Operators change syringes many times a day, with gloves on and no tools. A loose jaw clamps the barrel against a fixed one, and we need the screw that closes them.

From the syringe's mid-plane: the loose jaw's outer face is at 12 on the operator's side, and the jaw is 9.7 thick with a 3.4 hole. Next comes a 4 mm tongue with the same hole. The fixed jaw has an M3 thread from 2 to 12 on the far side. The loose jaw rocks on a heel 2.9 behind the screw, and the barrel sits 10 in front of it. The barrel needs 30 N. To free it the jaw backs off 3 mm, and the screw should stay in.

A block 40 wide hangs 24 above the screw. Water, glycol and diiodomethane may splash.

The jaw is a lever that works against the screw: 30 N at the barrel takes 30 x 12.9 / 2.9 = 133 N here. The smallest section is the thread's relief groove, Ø2.3, where that is 32 MPa. M3 in stainless steel 303 carries it easily and stands up to the splashes.

The shank is 23 mm long. It reaches 9 mm into the fixed jaw's thread when closed, and 6 mm when backed off by 3 mm, so the screw stays in while the syringe is changed.

A Ø10 collar, 8 mm long, bears on the loose jaw. It also brings the grip out to 20 mm from the mid-plane, level with the side of the block above, where gloved fingers can get round it. The grip is Ø14 x 7 mm with chamfered edges. A smooth rim is not enough for wet gloves. With a friction of 0.2, 133 N takes about 0.05 N m in the thread and 0.09 N m under the collar; at a radius of 7 mm that is 20 N round the rim, and with a friction of 0.15 on a smooth rim and a glove wet with glycol two fingers would have to pinch with 67 N. So the rim has a straight knurl of 0.8 mm pitch: 55 grooves, 0.35 mm deep, that run out in the chamfers. Its ridges press into the glove and turn with it, where a smooth rim has only friction. Everything else is round, so it is turned from bar and knurled on the same lathe.

The part in build123d (millimetres):

```python
"""Jaw thumbscrew. z = 0 is the collar's face on the loose jaw, 12 from the syringe's mid-plane when closed; the grip is toward +z, the shank toward -z."""

from build123d import *

CHAMFER = 0.5
JAW_THUMB = ((14, 7), (10, 8), 3, 23)
JAW_KNURL = (55, 0.5)  # number of grooves, and the side of the square that cuts them: 0.8 pitch, 0.35 deep
PITCH = {2: 0.4, 2.5: 0.45, 3: 0.5, 4: 0.7, 5: 0.8, 6: 1, 8: 1.25}
THREAD_RELIEF_L = 1.5
ON = (Align.CENTER, Align.CENTER, Align.MIN)


def outline(points, plane=Plane.XZ):
    """A sketch through corner points; on XZ, the half section (r, z) of a turned piece."""
    turn = sum(a[0] * b[1] - b[0] * a[1] for a, b in zip(points, [*points[1:], points[0]]))
    with BuildSketch(plane) as sketch:
        Polygon(*(points if turn > 0 else points[::-1]), align=None)
    return sketch.sketch


def shank(m, length):
    return [(0, -length), (0.38 * m, -length), (m / 2, 0.12 * m - length)]


def thread_relief(m):
    """Radius and length of the groove in which an outside thread ends."""
    return m / 2 - 0.7 * PITCH[m], THREAD_RELIEF_L


def thumbscrew(head, collar, m, length):
    """head and collar are (diameter, height); the thread ends in a relief."""
    with BuildPart() as screw:
        with Locations((0, 0, collar[1])):
            Cylinder(head[0] / 2, head[1], align=ON)
        chamfer(screw.edges().filter_by(GeomType.CIRCLE), CHAMFER)
        neck, relief = thread_relief(m)
        revolve(outline([*shank(m, length), (m / 2, -relief), (neck, -relief), (neck, 0), (collar[0] / 2, 0), (collar[0] / 2, collar[1]), (0, collar[1])]))
    return screw.part


def make_jaw_thumbscrew():
    """The straight knurl on its rim is for wet gloves."""
    (head, collar, _, _), (grooves, groove) = JAW_THUMB, JAW_KNURL
    with BuildPart() as screw:
        add(thumbscrew(*JAW_THUMB))
        with Locations((0, 0, collar[1])), PolarLocations(head[0] / 2, grooves):
            Box(groove, groove, head[1], rotation=(0, 0, 45), align=ON, mode=Mode.SUBTRACT)
    return screw.part


result = make_jaw_thumbscrew()
```
